This part carries the lift drive of a wall printer between its mast's posts; 300 a year, indoors.

The datum is the lift shaft's axis on the posts' front face, y sideways, z up. The posts are 30 mm wide, at y = ±135, each with a slot for M5 nuts. The shaft's housing enters from the front: spigot 41.96 mm, flange 66 mm, four 4.5 mm holes on a 54 mm circle at 45°.

The servo bolts on from behind, 127 mm below, and must shift 2 mm up or down to tension its belt. It has a 60 mm square flange, a 50 mm pilot and 5.5 mm holes on a 70 mm circle at 45°. A belt guard, 100 mm wide, has feet with 4.5 mm holes at y = ±62, z = −51.

Leads up to 6 mm thick pass to the rear on both sides of the servo. The mast's foot is at z = −166, a cross tie at z = 73. The lift belt pulls up with 360 N, 19 mm behind the posts' face; the servo's belt pulls the shaft down with 140 N, 27.5 mm in front of it.

Shaft and servo must stay parallel while the belts pull, so both sit on a single plate of 8 mm 6061-T6.

Its lower part is 300 mm wide and 124 mm high and screws to the posts with two M5 each. Only the shaft's housing sits higher, so a 100 mm wide tower rises there, as wide as the belt guard, with 15 mm radii at its root.

About the plate's middle both belts bend it the same way: 360 × 23 + 140 × 23.5 = 11,570 N mm. Beside the bore 58 mm of width remain, 58 × 8² / 6 = 619 mm³, so 19 MPa.

The housing's bore is milled to 42 mm for a close fit. The servo's pilot and screws have slots that allow 2 mm either way. Housing and guard use M4 threads. A 60 × 80 mm window on each side lets the leads through and saves weight.

The laser cuts the blank, the mill makes bore and slots, and a jig guides the small holes. Tumbling and anodising follow.

CAD program (CadQuery, mm):

```python
"""Drive plate. Carries the lift's bearing housing and, in slots that tension the short belt, its servo"""

from math import cos, radians

import cadquery as cq

SIDES = (-1, 1)
CLEAR = {3: 3.4, 4: 4.5, 5: 5.5, 6: 6.6, 8: 9.0}
PROFILE = 30
POST_PITCH = 270
PLATE_T = 8
MAST_W = POST_PITCH + PROFILE
BELT_CENTRES = 127
SERVO_CIRCLE = 70
SERVO_PILOT = 50
SERVO_HOLE = SERVO_CIRCLE / 2 * cos(radians(45))
DRIVE_SCREW_Z, DRIVE_LOW = (-138, -55), -164
BELT_GUARD_HALF = 50
BELT_GUARD_SCREW = (62, -51)
HOUSING_D = 42
HOUSING_CIRCLE = 54

low, high, tower = DRIVE_LOW, DRIVE_SCREW_Z[1] + 15, BELT_GUARD_HALF

# Outline: a wide plate with a tower for the bearing housing
piece = (
    cq.Workplane("YZ")
    .polyline([
        (-MAST_W / 2, low),
        (MAST_W / 2, low),
        (MAST_W / 2, high),
        (tower, high),
        (tower, tower),
        (-tower, tower),
        (-tower, high),
        (-MAST_W / 2, high),
    ])
    .close()
    .extrude(PLATE_T)
)
piece = piece.edges("|X and (>Z or <Y or >Y)").fillet(4)
piece = (
    piece.edges("|X")
    .edges(cq.selectors.BoxSelector((-1, -tower - 1, high - 1), (PLATE_T + 1, tower + 1, high + 1)))
    .fillet(15)
)

# Windows on both sides of the servo
windows = (
    cq.Workplane("YZ")
    .pushPoints([(s * 82, (low + high) / 2) for s in SIDES])
    .rect(60, high - low - 44)
    .extrude(PLATE_T)
    .edges("|X")
    .fillet(10)
)

result = (
    piece.cut(windows)
    .faces(">X")
    .workplane(origin=(0, 0, 0))
    # Bearing housing, with a bevel at its mouth
    .pushPoints([(0, 0)])
    .cskHole(HOUSING_D, HOUSING_D + 1.2, 90)
    # Servo pilot and screws, slotted to tension the belt
    .pushPoints([(0, -BELT_CENTRES)])
    .slot2D(4 + SERVO_PILOT + 0.4, SERVO_PILOT + 0.4, 90)
    .cutThruAll()
    .pushPoints([(a * SERVO_HOLE, b * SERVO_HOLE - BELT_CENTRES) for a in SIDES for b in SIDES])
    .slot2D(4 + CLEAR[5], CLEAR[5], 90)
    .cutThruAll()
    # Housing, belt guard and post screws
    .polarArray(HOUSING_CIRCLE / 2, 45, 360, 4)
    .hole(4)
    .pushPoints([(s * BELT_GUARD_SCREW[0], BELT_GUARD_SCREW[1]) for s in SIDES])
    .hole(4)
    .pushPoints([(s * POST_PITCH / 2, z) for s in SIDES for z in DRIVE_SCREW_Z])
    .hole(CLEAR[5])
)
```
